The cap over a robot's laser scanner is held from behind, so that the scanner can see forward and sideways. This piece is its only stand.

Distances run back from the scanner's axis; heights start at the top of a foot plate. All in mm.

- Foot plate: M5 screws come up through it at 100 back, ±15 across.
- Cap: 0.8 kg. Its flat seat stands 65 back, from height 149 to 159, with M4 threads at height 154, ±12 across.
- Scanner housing to clear: radius 85 up to height 25, then 80 up to 33, tapering to 58 at 58. Above that is a glass dome of radius 54.
- Hide as little of the rear view as the screws allow.
- Bumps of 3 g: 24 N at the cap's centre.
- Outdoors.
- Quantity: 50 a year.

The load is small: 24 N, 157 mm above the foot's sole, is 3.8 N m, under 3 MPa there. Screws and clearances set the shape.

The foot is 18 deep, from 91 to 109 back, so it passes the 85 mm housing with 6 to spare and has room for M5 threads 12 deep. Above the housing the post leans forward to reach the cap's seat at 65. There it is 15 deep, and the M4 screws pass through from behind. It stays 11 clear of the glass.

A width of 40 takes both pairs of screws, with 2.5 of metal beside the M5 threads and 5.7 beside the M4 holes. At 65 mm from the axis it hides about 34° of the view. A width of 50 would hide about 42°, which is 8° more than the screws need.

The outline is the same across the whole width, so it is milled from a 6061 block in side view, then drilled from two sides. Radii of 9 at the bends suit a stout cutter. A bent plate could not take the threads in its foot.

The part in CadQuery (millimetres):

```python
"""Lidar post, in side view: x runs back from the scanner's axis, y up from the floor, z across.

The foot plate's top, where the brief's heights start, is at y = 557.
"""

import cadquery as cq

SIDES = (-1, 1)
PITCH = {3: 0.5, 4: 0.7, 5: 0.8, 6: 1.0, 8: 1.25, 12: 1.75}  # ISO metric coarse
TAP_DRILL = {3: 2.5, 4: 3.3, 5: 4.2, 6: 5.0, 8: 6.8, 12: 10.2}
CLEAR = {3: 3.4, 4: 4.5, 5: 5.5, 6: 6.6, 8: 9.0, 12: 13.0}
LIDAR_CAP = (158, 706, 721)
POST_LAP = 10
FOOT_TOP, POST_W, POST_X = 557, 40, (65, 80, 91, 109)  # front and back of the post's head, then of its foot
POST_SCREWS = [(100, s * 15) for s in SIDES]
CAP_SCREWS = [(711, s * 12) for s in SIDES]


def tap(part, spots, size, depth, run_out=3):
    """Blind tapped holes, drilled so many pitches deeper."""
    return (
        part.pushPoints(spots)
        .hole(size, depth)
        .pushPoints(spots)
        .hole(TAP_DRILL[size], depth + run_out * PITCH[size])
    )


a, b, c, d = POST_X
top = LIDAR_CAP[1] + POST_LAP
post = (
    cq.Workplane("XY")
    .polyline([(c, FOOT_TOP), (d, FOOT_TOP), (d, 598), (b, 642), (b, top), (a, top), (a, 638), (c, 595)])
    .close()
    .extrude(POST_W / 2, both=True)
    .edges(cq.selectors.NearestToPointSelector((b, 642, 0)) + cq.selectors.NearestToPointSelector((c, 595, 0)))
    .fillet(9)
)
post = tap(post.copyWorkplane(cq.Workplane("XZ", origin=(0, FOOT_TOP, 0))), POST_SCREWS, 5, 12)
post = (
    post.copyWorkplane(cq.Workplane("YZ", origin=(b, 0, 0)))
    .pushPoints(CAP_SCREWS)
    .hole(CLEAR[4], b - a)
)

result = post
```
